Design the side plate of the carrier that joins a crawler's two leg links to its track. Two stand 109 mm apart, and one shape should serve both sides. x runs back from the base plate's front end, y from its inner face toward the track.

- Link pins, 15.95 mm: at (183, −34) and (458, −87). Each cheek takes up to 10.7 kN per pin, nearly along the links.
- Base plate: 490 mm long, y 0 to 4. Tongues 36 × 4 mm stick out 4 mm at x = 110, 195, 280 and 365.
- Track: M8 threads at (62, 68) and (462, 68).
- Stiffening strip, outside: 330 mm long, centred at x = 262, y 14 to 18.
- The motor's flange fills a 45 mm radius round (246, 78).
- A 6 mm cable with a 15 mm plug passes through near (378, −23) and swings with the links.

Wet, rusty pipes. 24 a year.

A flat plate can hold every interface, so the cheek is laser-cut from 4 mm 5052-H32, which welds well and resists water. Being flat, it fits either side.

Each pin sits in a 16.2 mm hole within a lobe of 22 mm radius. The metal beyond the hole shears over 2 × 4 × 13.9 = 111 mm², so 10.7 kN gives 96 MPa. The sheet yields in shear at about 110 MPa. That is a thin reserve, to be proved by a load test.

Four slots of 36.3 × 4.3 mm take the base's tongues. They set the plates square and are welded from outside. The upper edge runs at y = 18 between the track fixings, flush with the stiffening strip and 15 mm below the motor's flange.

Two tabs, 52 mm wide, rise to y = 80 and take M8 screws in 9 mm holes. A three-cornered window, about 124 mm long, passes the plug and gives the cable room to swing. Left square by the laser, its edges would chafe the moving cable, so both are rounded with a cutter to a radius of 1 mm, all round the window. With both faces alike, the cheek still fits either side.

The part in CadQuery (millimetres):

```python
"""Carrier cheek. The origin is at the front end of the base's inner face."""

import math
import cadquery as cq

LEG_ANGLE = 68
LEG_LENGTH = 686
FRONT_ROOT = (-74, 180)
REAR_ROOT = (201, 127)
CLEAR = {3: 3.4, 4: 4.5, 5: 5.5, 6: 6.6, 8: 9, 10: 11}
CARRIER_L, CARRIER_T, CARRIER_V = 490, 4, 850
CHEEK_TOP, CHEEK_NOSE, CHEEK_LOBE_R, CHEEK_FILLET, CHEEK_HOLE = 860, 845, 22, 6, 16.2
CHEEK_WINDOW = ((310, 838), (468, 838), (450, 792))
WINDOW_EDGE_R = 1  # on both faces: a cable swings in the window
TAB_W, TAB_R, TAB_TOP = 52, 16, 930
RIB_TOP = 868
BASE_TONGUE_L, BASE_TONGUES_FROM, BASE_TONGUE_PITCH, BASE_TONGUE_COUNT = 36, 110, 85, 4  # they show in the cheeks' slots, and are welded there
BASE_TONGUES_AT = [BASE_TONGUES_FROM + BASE_TONGUE_PITCH * k for k in range(BASE_TONGUE_COUNT)]
POST_V = 918
POSTS_AT = (62, 462)
PILOT_PLAY = 0.3  # on a laser-cut slot that takes a tongue


def polar(r, angle, centre=(0, 0)):
    return centre[0] + r * math.cos(math.radians(angle)), centre[1] + r * math.sin(math.radians(angle))


FRONT_TIP = polar(LEG_LENGTH, LEG_ANGLE, FRONT_ROOT)
REAR_TIP = polar(LEG_LENGTH, LEG_ANGLE, REAR_ROOT)

front, rear = [(u, v - CARRIER_V) for u, v in (FRONT_TIP, REAR_TIP)]
top, nose = CHEEK_TOP - CARRIER_V, CHEEK_NOSE - CARRIER_V
tab_top = TAB_TOP - CARRIER_V

lobe = cq.Workplane("XY").pushPoints([front]).circle(CHEEK_LOBE_R).extrude(CARRIER_T)
tabs = (
    cq.Workplane("XY")
    .pushPoints([(u, (tab_top + top) / 2) for u in POSTS_AT])
    .rect(TAB_W, tab_top - top)
    .extrude(CARRIER_T)
    .edges("|Z and >Y")
    .fillet(TAB_R)
)
rib = (
    cq.Workplane("XY")
    .moveTo(POSTS_AT[0], top)
    .rect(POSTS_AT[1] - POSTS_AT[0], RIB_TOP - CHEEK_TOP, centered=False)
    .extrude(CARRIER_T)
)
window = (
    cq.Workplane("XY")
    .polyline([(u, v - CARRIER_V) for u, v in CHEEK_WINDOW])
    .close()
    .extrude(CARRIER_T)
    .edges("|Z")
    .fillet(CHEEK_FILLET)
)

cheek = (
    cq.Workplane("XY")
    .moveTo(0, nose)
    .lineTo(0, top)
    .lineTo(CARRIER_L, top)
    .lineTo(CARRIER_L, nose)
    .lineTo(*polar(CHEEK_LOBE_R, -10, rear))
    .threePointArc(polar(CHEEK_LOBE_R, -56, rear), polar(CHEEK_LOBE_R, -102, rear))
    .close()
    .extrude(CARRIER_T)
    .union(lobe)
    .union(tabs)
    .union(rib)
    .cut(window)
)
cheek = (
    cheek.pushPoints([(u, CARRIER_T / 2) for u in BASE_TONGUES_AT])
    .rect(BASE_TONGUE_L + PILOT_PLAY, CARRIER_T + PILOT_PLAY)
    .cutBlind(CARRIER_T)
    .pushPoints([front, rear])
    .circle(CHEEK_HOLE / 2)
    .cutBlind(CARRIER_T)
    .pushPoints([(u, POST_V - CARRIER_V) for u in POSTS_AT])
    .circle(CLEAR[8] / 2)
    .cutBlind(CARRIER_T)
)

us = [u for u, v in CHEEK_WINDOW]
vs = [v - CARRIER_V for u, v in CHEEK_WINDOW]
around_window = cq.selectors.BoxSelector(
    (min(us) - 1, min(vs) - 1, -1), (max(us) + 1, max(vs) + 1, CARRIER_T + 1), boundingbox=True
)
result = cheek.faces("|Z").edges(around_window).fillet(WINDOW_EDGE_R)
```
